- The body of a robot vacuum's main brush: it holds the bristles and passes the torque.
- Datum: the brush's axis, at the middle of its length.
- An end piece closes each end, their inner faces 158 mm apart. The one at the robot's right takes the drive, the left one holds the bearing pin. Each has a round spigot 8.3 across and 8 long, and a cross key 2.8 wide, 13.6 long and 3.6 deep.
- Bristles: nylon tufts, stapled by machine into holes 2 mm wide and 2.5 deep. Their tips run at radius 19.5 and spread to 4.2 mm.
- The housing's arch has a radius of 20.3.
- Underneath, the brush sweeps to the rear, where dirt leaves through a throat only 120 mm wide.
- Torque up to 0.18 N m in a jam, at about 1,000 rpm.
- Dust, hair, damp floors. 100,000 a year.

The brush must bring dirt inward from 158 mm to a 120 mm throat. So the three rows form a V: each half twists by 85 degrees, and the ends touch the floor before the middle. The twist also spreads the rows' contact over most of a turn.

The core is an ABS moulding 16 mm across, which leaves 11.5 mm of free bristle. Each row has 42 holes about 3.6 mm apart, so tips that spread to 4.2 mm touch. The holes are drilled after moulding, since they point in all directions.

Both ends are cored out to 8.4 mm at the mouth, up to a 2 mm web in the middle. The wall, 3.8 mm at the ends and more inside, is thick for a moulding, but a hole takes 2.5 mm of it and the drill's point another 0.6.

A cross slot takes each key, 4 mm wide at the right end (+z) and 3 mm at the left. In a jam each side of the drive's slot carries 0.18 / (2 × 0.0055) = 16 N. Low ridges, 0.6 mm high, run between the rows.

The slots differ because a core with both ends alike can be glued in the wrong way round. The middle then touches the floor first, and the V sweeps dirt outward, away from the throat. The drive piece's designer is asked to widen its key from 2.8 to 3.8 mm, which is 0.8 mm too wide for the left slot. This must be settled before the core is made: at 2.8 mm the key still enters either slot, and has 1.2 mm of play in the right one. The left piece's key enters either slot, so the drive piece is glued in first.

The part in build123d (millimetres):

```python
"""Roller core."""

import functools
import math
from build123d import *

SIDES = (1, -1)  # right, left
DRAFT, DEEP_DRAFT = 1, 0.6
ROLLER_L = 158
CORE_D = 16
ROWS, ROW_TWIST, ROW_PHASE, ROW_TUFTS, RIDGE = 3, 85, -40, 21, 0.6  # V rows of bristles: twist and tufts of each half
CORE_WALL = 3.8
BRISTLE_HOLE = (2, 2.5)
END_KEYS = (4, 3)  # widths of the slots for the end pieces' keys, right and left: the drive's key, once it is 3.8 wide, fits only the right one


def tan(angle):
    return math.tan(math.radians(angle))


def polar(r, angle, origin=(0, 0)):
    """The point at r from origin, angle degrees from +x."""
    return origin[0] + r * math.cos(math.radians(angle)), origin[1] + r * math.sin(math.radians(angle))


def figure(*corners):
    """A sketch through corners (x, y) or (x, y, fillet radius)."""
    with BuildSketch() as sketch:
        Polygon(*[corner[:2] for corner in corners], align=None)
        for x, y, *radius in corners:
            if radius:
                fillet(sketch.vertices().sort_by_distance((x, y, 0))[0], radius[0])
    return sketch.face()


def oblong(at, size, radius=0, grow=0):
    with BuildSketch() as sketch:
        with Locations(at):
            Rectangle(size[0] + 2 * grow, size[1] + 2 * grow)
        if radius:
            fillet(sketch.vertices(), radius + grow)
    return sketch.face()


def drafted(sketch, start, end, angle=DRAFT, true_at=None):
    """The sketch extruded from the height start to end, narrowing toward end; it has its size at start, or at true_at."""
    prism = Solid.extrude(sketch.moved(Location((0, 0, start))), (0, 0, end - start))
    if not angle:
        return prism
    flanks = [face for face in prism.faces() if abs(face.normal_at().Z) < 0.5]
    return prism.draft(flanks, Plane((0, 0, start if true_at is None else true_at), z_dir=(0, 0, end - start)), angle)


def block(x0, x1, y0, y1, start, end, angle=DRAFT, radius=0):
    return drafted(oblong(((x0 + x1) / 2, (y0 + y1) / 2), (abs(x1 - x0), abs(y1 - y0)), radius), start, end, angle)


def post(at, d, start, end, angle=DRAFT):
    """A round post or hole that is d across at start and narrows toward end."""
    plane, high = Plane((*at, start), z_dir=(0, 0, end - start)), abs(end - start)
    return Solid.make_cone(d / 2, d / 2 - high * tan(angle), high, plane) if angle else Solid.make_cylinder(d / 2, high, plane)


def turned(*profile, arc=360):
    """A profile of (r, z) points revolved about z; an arc is centred on +y."""
    solid = Solid.revolve(Plane.XZ * figure(*profile), arc, Axis.Z)
    return solid.rotate(Axis.Z, 90 - arc / 2)


def join(*features):
    add(list(features))


def cut(*features):
    add(list(features), mode=Mode.SUBTRACT)


def twisted(sketch):
    """The sketch, swept from the roller's middle to both ends along a V."""
    half = Solid.make_loft([Pos(0, 0, k / 6 * ROLLER_L / 2) * Rot(0, 0, -k / 6 * ROW_TWIST) * sketch.outer_wire() for k in range(7)])
    return [half, half.mirror(Plane.XY)]


def core_bores():
    mouth = CORE_D - 2 * CORE_WALL
    return [post((0, 0), mouth, side * ROLLER_L / 2, side, DEEP_DRAFT) + block(-key / 2, key / 2, -CORE_D / 2 + 1.1, CORE_D / 2 - 1.1, side * ROLLER_L / 2, side * (ROLLER_L / 2 - 4)) for side, key in zip(SIDES, END_KEYS)]


def tuft_seats():
    """The places of one row's tufts; x points out along a tuft."""
    stations = [side * (k + 0.5) / (ROW_TUFTS + 1) for k in range(ROW_TUFTS) for side in SIDES]
    return [Pos(0, 0, t * ROLLER_L / 2) * Rot(0, 0, -ROW_TWIST * abs(t)) for t in stations]


def tuft_holes():
    return [Rot(0, 0, ROW_PHASE + 360 * k / ROWS) * seat for k in range(ROWS) for seat in tuft_seats()]


@functools.cache
def roller_moulding():
    r = CORE_D / 2
    with BuildSketch() as section:  # a low ridge between each two rows of bristles
        with BuildLine():
            for row in (ROW_PHASE + 360 * k / ROWS for k in range(ROWS)):
                ThreePointArc(*[polar(r, row + a) for a in (-16, 0, 16)])
                ThreePointArc(polar(r, row + 16), polar(r + RIDGE, row + 180 / ROWS), polar(r, row + 360 / ROWS - 16))
        make_face()
    with BuildPart() as core:
        join(*twisted(section.face()))
        cut(*core_bores())
    return core.part


r, bottom = BRISTLE_HOLE[0] / 2, CORE_D / 2 - BRISTLE_HOLE[1]
drilled = Plane.YZ * turned((0, bottom - r / tan(59)), (r, bottom), (r, CORE_D), (0, CORE_D))
with BuildPart() as core:
    add(roller_moulding())
    cut(*[seat * drilled for seat in tuft_holes()])

result = core.part
```
